A robot's shin is a carbon tube that hangs from a knee bracket. Design the piece that joins them so that a student can change the tube with a hex key.

- Datum: the tube's axis at the bracket's underside, z up.
- Tube: 15 mm outside, 13 inside, its end against the bracket.
- Bracket base: flat, 24.5 mm along x and 40 along y, 2 mm thick, with M2 clearance holes at (±8, ±16). Screws come from above.
- Loads: 22 N along the tube, which the bracket takes directly, and up to 0.9 N m of bending.
- The tube must not be drilled.
- Twelve are needed a year.

Drilling is ruled out, so the tube is gripped all round. A barrel 27 mm across and 40 long grips it over 35 mm, more than two diameters, which spreads the bending.

Both sides are slit by 0.8 mm from the lower end, and M2 screws through the ears draw the halves together. Each ear has four screw places, with heads on one face and nuts on the other. The nuts sit in pockets cut into the barrel's flanks, so one key is enough.

The top 5 mm stay whole to join the halves. They can't close, so the bore is eased there to 15.3 mm.

A 4 mm flange, in two strips either side of the ears, matches the bracket's base. Its four nuts sit in pockets from below, under 2.2 mm of material.

It is printed in PLA standing on the flange, which keeps the bore upright and round.

The part in build123d (millimetres):

```python
"""Shin clamp. Origin under the bracket, on the tube's axis. Both ears are slit; each takes heads on one face and nuts on the other."""

from build123d import *

M2_CLEAR = 2.3
M2_BORE = 4.2
NUT_POCKET = 4.1
PLAY, EDGE = 0.3, 0.5
BRACKET_W = 24.5
CLAMP_L, CLAMP_R, CLAMP_SLIT, CLAMP_EAR, CLAMP_EAR_T = 40, 13.5, 0.8, 18.7, 3
FLANGE_W, FLANGE_T, FLANGE_HOLE = 40, 4, (8, 16)
FLANGE_NUT = 1.8
CLAMP_ROW, CLAMP_HOLES, CLAMP_EAR_R = 15.4, (9.5, 17.5, 25.5, 33.5), 3
TUBE_D = 15


def outline(points):
    """A polygon, anticlockwise whichever way its corners are listed."""
    area = sum(a[0] * b[1] - a[1] * b[0] for a, b in zip(points, points[1:] + points[:1]))
    return Face(Wire.make_polygon([Vector(*p) for p in (points if area > 0 else points[::-1])]))


def level(z):
    return Plane.XY.offset(z)


ear = [(CLAMP_EAR_T, CLAMP_EAR), (CLAMP_EAR_T, CLAMP_ROW + 1), (9.5, 9)]
half = ear + [(x, -y) for x, y in ear[::-1]]
feet = [(sx * FLANGE_HOLE[0], sy * FLANGE_HOLE[1]) for sx in (1, -1) for sy in (1, -1)]
with BuildPart() as clamp:
    with BuildSketch():
        Circle(CLAMP_R)
        add(outline(half + [(-x, -y) for x, y in half]))
    extrude(amount=-CLAMP_L)
    with BuildSketch(Plane.YZ):
        for s in (1, -1):
            add(outline([(s * CLAMP_R, 0), (s * (CLAMP_EAR + 1), 0), (s * (CLAMP_EAR + 1), CLAMP_R - CLAMP_EAR - 1)]))
            with Locations((s * CLAMP_EAR, -CLAMP_L)):
                Rectangle(2 * CLAMP_EAR_R, 2 * CLAMP_EAR_R)
            with Locations((s * (CLAMP_EAR - CLAMP_EAR_R), CLAMP_EAR_R - CLAMP_L)):
                Circle(CLAMP_EAR_R, mode=Mode.SUBTRACT)
    extrude(amount=CLAMP_R, both=True, mode=Mode.SUBTRACT)
    with BuildSketch():
        with GridLocations(BRACKET_W / 2 + CLAMP_EAR_T + 1, 1, 2, 1):
            RectangleRounded(BRACKET_W / 2 - CLAMP_EAR_T - 1, FLANGE_W, 1.5)
    extrude(amount=-FLANGE_T)
    CounterBoreHole(TUBE_D / 2, (TUBE_D + PLAY) / 2, FLANGE_T + 1, CLAMP_L)  # relieved where it isn't slit
    with BuildSketch(level(-CLAMP_L)):
        Rectangle(CLAMP_SLIT, FLANGE_W)
    extrude(amount=CLAMP_L - FLANGE_T - 1, mode=Mode.SUBTRACT)
    with Locations((0, 0, -CLAMP_L)):
        Cone(TUBE_D / 2 + EDGE, TUBE_D / 2, EDGE, align=(Align.CENTER, Align.CENTER, Align.MIN), mode=Mode.SUBTRACT)
    with BuildSketch(Plane.YZ):
        with Locations(*[(s * CLAMP_ROW, -z) for z in CLAMP_HOLES for s in (1, -1)]):
            Circle(M2_CLEAR / 2)
    extrude(amount=CLAMP_R, both=True, mode=Mode.SUBTRACT)
    for s in (1, -1):
        with BuildSketch(Plane.YZ.offset(s * CLAMP_EAR_T)):
            with Locations(*[(-s * CLAMP_ROW, -z) for z in CLAMP_HOLES]):
                Circle(M2_BORE / 2)
            with Locations(*[(s * CLAMP_ROW, -z) for z in CLAMP_HOLES]):
                RegularPolygon(NUT_POCKET / 2, 6, major_radius=False, rotation=30)
        extrude(amount=s * CLAMP_R, mode=Mode.SUBTRACT)
    with BuildSketch():  # holes that match the bracket's base
        with Locations(*feet):
            Circle(M2_CLEAR / 2)
    extrude(amount=-FLANGE_T, mode=Mode.SUBTRACT)
    with BuildSketch(level(FLANGE_NUT - FLANGE_T)):
        with Locations(*feet):
            RegularPolygon(NUT_POCKET / 2, 6, major_radius=False)
    extrude(amount=-FLANGE_NUT, mode=Mode.SUBTRACT)

result = clamp.part
```
